Link a ball nut to the carriage it drives, in the cup carrier of a vending kiosk.

The datum is the ball screw's axis. The nut has a 24 mm barrel and an 8 mm thick flange, trimmed to 42 × 30 mm, with 4.5 mm holes on a 28 × 16 mm rectangle (28 horizontal). The carriage is a 10 mm plate whose top lies 20 mm below the axis. It has two 5.5 mm holes, 21 mm to either side of the axis, in a line square to it.

The drive pushes with 200 N in normal use and 600 N in a jam, in both directions. The nut must sit square to the screw, or it will bind. Dry, indoors, with a little grease. We build 300 a year.

Squareness matters most here, so the block is milled from 6061-T6, with the bore and flange face held true to its base.

The block is 54 mm wide, 38 mm high and 20 mm thick along the screw. Its 24.1 mm bore lets the barrel pass with little play, and 8 mm of metal remains below it. Four M4 threads run right through on the flange's rectangle.

Two M5 threads, 9 mm deep, enter from below at ±21 mm, outside the bore. In a jam the moment is 600 N × 20 mm = 12 N m. The block tips over its edge, 10 mm from the screws, so each takes 600 N. An M5 × 16 through the 10 mm plate has 6 mm of thread for that, which is ample. The upper corners are rounded to 6 mm.

The model, in CadQuery:

```python
"""Nut block. The screw's axis is the z axis, and y points up, away from the carriage."""

import cadquery as cq

CARRIER_LEVEL = 370
BEAM = (930, 120, 10)
BEAM_TOP = CARRIER_LEVEL + BEAM[2]
SCREW_Z = 438
X_BLOCK_H = 28
CARRIAGE_Z = BEAM_TOP + X_BLOCK_H
CARRIAGE_T = 10
CARRIAGE_TOP = CARRIAGE_Z + CARRIAGE_T
NUT_BLOCK_SCREWS, BALL_NUT_HOLES = 21, (28, 16)
PITCH = {3: 0.5, 4: 0.7, 5: 0.8, 6: 1, 8: 1.25}


def tap(face, size, depth, points):
    """Blind metric threads, with the tap drill three pitches deeper."""
    return (
        face.pushPoints(points).hole(size, depth)
        .pushPoints(points).hole(size - PITCH[size], depth + 3 * PITCH[size])
    )


base = CARRIAGE_TOP - SCREW_Z
part = (
    cq.Workplane("XY")
    .polyline([(-27, base), (27, base), (27, 18), (-27, 18)])
    .close()
    .extrude(10, both=True)
    .edges("|Z and >Y")
    .fillet(6)
    .faces(">Z")
    .workplane(origin=(0, 0, 0))
    .hole(24.1)
    .rarray(*BALL_NUT_HOLES, 2, 2)
    .hole(4)
)
part = tap(
    part.faces("<Y").workplane(origin=(0, base, 0)),
    5, 9, [(s * NUT_BLOCK_SCREWS, 0) for s in (-1, 1)],
)

result = part
```
